A hand-turned collar locks the open arm of a folding drone by drawing the two halves of its hinge together.

Along the arm, x = 0 is where the halves meet, positive outboard:

- fixed half: male square thread 62 × 4, right-handed, x = −39 to −28; behind it, at x = −40.6, an O-ring of 2 mm cord in a 59.2 mm groove, which the collar must squeeze;
- moving half: barrel 59 mm across, ending in a 45° cone from 59 mm at x = 27 to 50 mm at x = 31.5; then the 50 mm arm tube;
- unlocked, the collar slides 90 mm outboard along the tube.

Tightening torque is about 15 N·m by hand. In flight 371 N acts across the arm, 588 mm outboard of x = 0. Threads see grit, spray and daily use, and mustn't gall. The annual need is 2,000.

The collar works as a union nut: thread at one end, internal cone at the other. It is cut from thick 6061-T6 tube, with mouth, thread, bore and cone in one chucking so that the pull is square. Anodising all over, with grease on the thread, keeps thread and cone from galling.

It is 80 mm long and 66 mm across. The bore is 59.8 mm, 0.4 mm clear of the barrel all round, and the 51 mm neck slides over the tube with 0.5 mm all round. The mouth is 62.4 mm, which leaves the 2 mm O-ring a gap of 1.6 mm and so squeezes it by 20%.

The thinnest wall under load is 1.8 mm, at the thread's relief. If the collar alone carried the bending there, 371 N × 0.613 m = 227 N·m would give 40 MPa.

The thread is about 11 mm long, so three turns free it. The outboard end has a 69 mm lip.

A plain outside would be too smooth to tighten by hand: 15 N·m at its 33 mm radius takes 455 N of friction, and a wet hand that squeezes with some 900 N in all, at a friction of 0.3, gives 270 N, or about 9 N·m. So the collar has 16 flutes along its outside, 7 mm wide and 1 mm deep, from x = −18 to 26, which leave 2.1 mm of wall over the bore. Their edges take the other 185 N: with a dozen of them under the hand, about 15 N each. They are milled and deburred before anodising.

The model, in CadQuery:

```python
"""Lock collar."""

import cadquery as cq

BARREL_D = 59
LOCK_PITCH = 4
KNUCKLE_L = 36
LOCK_FROM, LOCK_TO, CONE_X = -39, -28, 27
COLLAR_D, COLLAR_LIP_D, COLLAR_FROM, COLLAR_MOUTH_D, COLLAR_BORE, COLLAR_NECK_D = 66, 69, -44, 62.4, 59.8, 51
COLLAR_THREAD = (LOCK_FROM + 0.5, LOCK_TO + 0.5)
COLLAR_RELIEF = LOCK_TO + 6.5
THREAD_GROOVE_W = 2.15
COLLAR_ROOT_D = 62.3
FORK_GROOVE_X = LOCK_FROM - 2.9  # where each helical groove begins; the flanks that pull lie together
COLLAR_GROOVE_X = FORK_GROOVE_X + THREAD_GROOVE_W - 0.05 - LOCK_PITCH
FLUTES, FLUTE_X, FLUTE_W, FLUTE_DEPTH, FLUTE_R = 16, (-18, 26), 7, 1, 3  # a wet hand's grip, between the thread's relief and the cone


def on_cone(d):
    return d / 2, CONE_X + (BARREL_D - d) / 2


COLLAR_OUT = [(COLLAR_D / 2 - 0.5, COLLAR_FROM), (COLLAR_D / 2, COLLAR_FROM + 0.5), (COLLAR_D / 2, KNUCKLE_L - 7), (COLLAR_LIP_D / 2, KNUCKLE_L - 5.5),
              (COLLAR_LIP_D / 2, KNUCKLE_L - 1.5), (COLLAR_LIP_D / 2 - 1.5, KNUCKLE_L)]
COLLAR_IN = [(COLLAR_MOUTH_D / 2 + 0.5, COLLAR_FROM), (COLLAR_MOUTH_D / 2, COLLAR_FROM + 1), (COLLAR_MOUTH_D / 2, COLLAR_THREAD[0]), (COLLAR_BORE / 2, COLLAR_THREAD[0]),
             on_cone(COLLAR_BORE), on_cone(COLLAR_NECK_D), (COLLAR_NECK_D / 2, KNUCKLE_L)]


def thread_groove(inner, outer, start, turns):
    """The turns of a right-handed square groove about x, between two radii."""
    helix = cq.Wire.makeHelix(LOCK_PITCH, LOCK_PITCH, inner, cq.Vector(0, 0, start))
    turn = (
        cq.Workplane("XZ")
        .polyline([(inner, start), (outer, start), (outer, start + THREAD_GROOVE_W), (inner, start + THREAD_GROOVE_W)])
        .close()
        .sweep(helix, isFrenet=True)
        .rotate((0, 0, 0), (0, 1, 0), 90)
    )
    return [turn.translate((k * LOCK_PITCH, 0, 0)) for k in range(turns)]


collar = (
    cq.Workplane("XY")
    .polyline([(x, r) for r, x in COLLAR_OUT + COLLAR_IN[::-1]])
    .close()
    .revolve(360, (0, 0, 0), (1, 0, 0))
)
relief = (
    cq.Workplane("YZ", origin=(COLLAR_THREAD[1], 0, 0))
    .circle(COLLAR_MOUTH_D / 2)
    .extrude(COLLAR_RELIEF - COLLAR_THREAD[1])
)
collar = collar.cut(relief)

flute = (
    cq.Workplane("XY", origin=(sum(FLUTE_X) / 2, 0, COLLAR_D / 2 - FLUTE_DEPTH))
    .rect(FLUTE_X[1] - FLUTE_X[0], FLUTE_W)
    .extrude(2 * FLUTE_DEPTH)
    .edges("|Z")
    .fillet(FLUTE_R)
)
for k in range(FLUTES):
    collar = collar.cut(flute.rotate((0, 0, 0), (1, 0, 0), k * 360 / FLUTES))

for turn in thread_groove(COLLAR_BORE / 2 - 1, COLLAR_ROOT_D / 2, COLLAR_GROOVE_X, 5):
    collar = collar.cut(turn)

result = collar
```
